Moving 26 mm up and down and turning 90 degrees in a 25 mm bore and a 14 mm guide, this part carries the arm of an air clamp at up to 1.0 MPa. From its underside (z = 0), it must clear a fixed 7.9 mm shaft reaching z = 41 and house a 22.96 mm plate, 2 mm thick, held by three M2 x 5 screws on a 17.4 mm circle and a 2.5 x 6 dowel 9.1 mm from the axis, with a 13.97 mm ring, 6 mm tall, above the plate. The plate (the retainer) and the ring (the bushing) hold three balls in the shaft's cam grooves, at 0, 120 and 240 degrees from +X towards +Y; the screws stand at 60, 180 and 300 degrees and the dowel at 90. The part also carries a 20.3 x 2.4 O-ring and a 3 mm wide guide band, and meets the bore's roof at z = 13. The arm's 1:5 taper socket is 12.8 mm across at z = 58 and 7 mm deep, drawn down by an M6 x 16 screw whose head seats at z = 68; clamping pulls 337 N at 30 mm from the axis, and 3,000 are needed a year.

Piston and rod are one piece of C45, turned from bar, so no joint between them has to carry the bending. The rod is ground to 13.91 mm and hard chromed, as it slides through seals.

The worst section is at the foot of the taper: 337 N × 30 mm / 196 mm³ = 52 MPa, far below yield. That leaves room for an 8.5 mm hollow, 42 mm deep, around the fixed shaft.

The piston is 24.7 mm across, so the guide band touches the bore before the steel does. The O-ring's root of 20.7 mm squeezes the cord by 10%, which keeps drag low. A 17 mm boss makes the top stop and leaves air room around it.

The taper is 6.6 mm long, short of the socket's floor, so it seats on its flanks. The M6 thread starts 4.5 mm down, which gives the screw about 8 mm to stretch. A 1 mm cone below the taper opens the seals at assembly.

CAD program (CadQuery, mm):

```python
"""Piston rod. Piston and hollow rod in one piece; the boss on the piston is the top stop."""

import math
import cadquery as cq

BORE, ROD = 25, 14
PITCH = {2: 0.4, 2.5: 0.45, 4: 0.7, 5: 0.8, 6: 1, 8: 1}  # M8 is fine, the others coarse
DRILL_POINT = 140
EDGE = 0.3
BODY_H = 65
COVER_TOP = 11
REAM_STOCK = 0.2
PISTON, PISTON_H, PISTON_RIM_H, PISTON_BOSS = BORE - 0.3, 13, 12, 17
ROD_GROUND = ROD - 0.09  # e7 in the anodised guide once it has its 20 microns of chrome
WEAR_Z = 3
WEAR_W = 3
WEAR_ROOT = 22.5
SEAL_Z = 7.8
SEAL_W = 3
SEAL_ROOT = 20.7
HOLLOW, HOLLOW_H = 8.5, 42
TAPER, TAPER_D, TAPER_SEAT = 1 / 5, 12.8, 6.6  # self-holding; its diameter at the arm's underside and its length in the arm
ROD_LEAD_IN = 1  # the cone under the taper that opens the seals
ARM_SCREW = 6
ARM_THREAD = 14.5
ARM_DRILL = 17.5
STRETCH_HOLE, STRETCH_L = 6.2, 4.5  # the rod's thread starts so deep, to leave the screw length to stretch
ARM_CLEAR = 4
ROD_L = BODY_H + ARM_CLEAR + TAPER_SEAT - COVER_TOP
BALLS = 3
PLATE = 23
PLATE_H = 2
NECK_H = 6
PLATE_SCREW = 2
PLATE_SCREWS = 3
PLATE_PCD = 17.4
PLATE_SCREW_START = 180 / BALLS  # between the balls, so that solid metal backs each seat
PLATE_THREAD = 3.9
PLATE_DRILL = 4.8
DOWEL, DOWEL_L, DOWEL_Y, DOWEL_SUNK = 2.5, 6, 9.1, 0.2  # clocks the retainer and carries its torque
DOWEL_HOLE = DOWEL - 0.01
DOWEL_DRILL = 4.9
DOWEL_REAM = DOWEL_SUNK + DOWEL_L - PLATE_H
BUSH = 14
END_PLAY = 0.2


def point_length(d):
    """Height of a drill's point."""
    return d / 2 / math.tan(math.radians(DRILL_POINT / 2))


def taper_radius(depth):
    """Radius of the rod's taper at this depth in the arm."""
    return (TAPER_D - depth * TAPER) / 2


def polar(radius, degrees):
    return radius * math.cos(math.radians(degrees)), radius * math.sin(math.radians(degrees))


def on_circle(pcd, count, start=0):
    return [polar(pcd / 2, start + 360 * k / count) for k in range(count)]


def turned(*points):
    """A turned shape, from the (radius, z) points of half its section."""
    return cq.Workplane("XZ").polyline(points).close().revolve(360, (0, 0, 0), (0, 1, 0))


def groove(face, root, z, width):
    """Section points of a groove from one diameter to another, going up."""
    return [(face / 2, z), (root / 2, z), (root / 2, z + width), (face / 2, z + width)]


def blind_hole(d, depth, mouth=None, mouth_depth=0, lead=EDGE):
    """What a pointed drill takes out below z = 0, its first part opened by a tap or reamer."""
    wall = [(mouth / 2, -mouth_depth), (mouth / 2, -lead), (mouth / 2 + lead, 0)] if mouth else []
    return turned((0, 0), (0, -depth - point_length(d)), (d / 2, -depth), (d / 2, -mouth_depth), *wall)


def tapped_hole(d, thread, depth, lead=EDGE):
    return blind_hole(d - PITCH[d], depth, d, thread, lead)


def from_below(hole):
    """The same hole, going up from z = 0."""
    return hole.rotate((0, 0, 0), (1, 0, 0), 180)


piston, rod, plate, bush, hollow = PISTON / 2, ROD_GROUND / 2, PLATE / 2, BUSH / 2, HOLLOW / 2
pocket = PLATE_H + NECK_H + END_PLAY
part = turned(
    (0, 0), (piston - EDGE, 0), (piston, EDGE),
    *groove(PISTON, WEAR_ROOT, WEAR_Z, WEAR_W + END_PLAY), *groove(PISTON, SEAL_ROOT, SEAL_Z, SEAL_W),
    (piston, PISTON_RIM_H - EDGE), (piston - EDGE, PISTON_RIM_H), (PISTON_BOSS / 2 + PISTON_H - PISTON_RIM_H, PISTON_RIM_H),
    (PISTON_BOSS / 2, PISTON_H), (rod, PISTON_H), (rod, ROD_L - TAPER_SEAT - ROD_LEAD_IN), (taper_radius(0), ROD_L - TAPER_SEAT),
    (taper_radius(TAPER_SEAT - EDGE), ROD_L - EDGE), (taper_radius(TAPER_SEAT) - EDGE, ROD_L), (0, ROD_L),
)
# Recesses for the retainer and the bushing, and the hollow for the cam shaft
part = part.cut(turned(
    (0, 0), (plate + EDGE / 2, 0), (plate, EDGE / 2), (plate, PLATE_H), (bush + EDGE, PLATE_H), (bush, PLATE_H + EDGE), (bush, pocket),
    (hollow + EDGE, pocket), (hollow, pocket + EDGE), (hollow, HOLLOW_H), (0, HOLLOW_H + point_length(HOLLOW)),
))
plate_screw = from_below(tapped_hole(PLATE_SCREW, PLATE_THREAD, PLATE_DRILL, EDGE / 3))
for x, y in on_circle(PLATE_PCD, PLATE_SCREWS, PLATE_SCREW_START):
    part = part.cut(plate_screw.translate((x, y, PLATE_H)))
dowel = from_below(blind_hole(DOWEL - REAM_STOCK, DOWEL_DRILL, DOWEL_HOLE, DOWEL_REAM, EDGE / 2))
part = part.cut(dowel.translate((0, DOWEL_Y, PLATE_H)))
part = part.cut(tapped_hole(ARM_SCREW, ARM_THREAD, ARM_DRILL).translate((0, 0, ROD_L)))
part = part.cut(blind_hole(STRETCH_HOLE, STRETCH_L).translate((0, 0, ROD_L)))

result = part
```
